- Sits across the inside of a thin column cover, one low and one high. It joins three cover panels and holds air reservoirs.
- Datum: the cover's centreline.
- End panel: 1.9 mm sheet, 316 mm wide, in front of this part.
- Side covers: their front flanges continue the same plane from 158 to 228 mm on each side. Each is held by an M6 x 8 screw at ±190 and comes off for service. Their side walls' inner faces are at ±226.
- Reservoirs: five of 1.3 kg, hung behind at 0, ±62 and ±124. Each end has a 3 mm lug and an M6 x 8 screw.
- Only the front of the screws can be reached once the covers are on.
- Two per cell, so 400 a year. Indoors.

The cover sheet is too thin for an M6 thread, so this part supplies the threads for the two side covers and the reservoirs. It is a flat bar shape of S235, laser-cut, tapped and welded behind the end panel.

Length is 410 mm. It passes the side covers' screws by 15 mm at each end, so their flanges rest on it, and it stops 21 mm short of the side walls.

Thickness is 6.35 mm. A cover screw reaches 6.1 mm into it and a reservoir screw 5 mm, so neither stands out on the other side. The load is small: two straps share 6.5 kg.

At 30 mm wide it leaves 12 mm of steel above and below each thread. Corners are rounded to 4 mm.

The model, in OpenSCAD:

```openscad
// Cover strap.

$fn = 96;

COVER_SCREWS = [-190, 190];
STRAP_L = 410;
STRAP_W = 30;
STRAP_T = 6.35;
TANK_Y = [for (k = [2, 1, 0, -1, -2]) 62 * k];
eps = 0.01;

module drill(places, d, depth) {
    for (y = places)
        translate([y, 0, -eps])
            cylinder(d = d, h = depth + 2 * eps);
}

module rounded(w, h, r) {
    offset(r = r)
        square([w - 2 * r, h - 2 * r], center = true);
}

module cover_strap() {
    difference() {
        linear_extrude(STRAP_T)
            rounded(STRAP_L, STRAP_W, 4);
        drill(concat(COVER_SCREWS, TANK_Y), 6, STRAP_T);
    }
}

cover_strap();
```
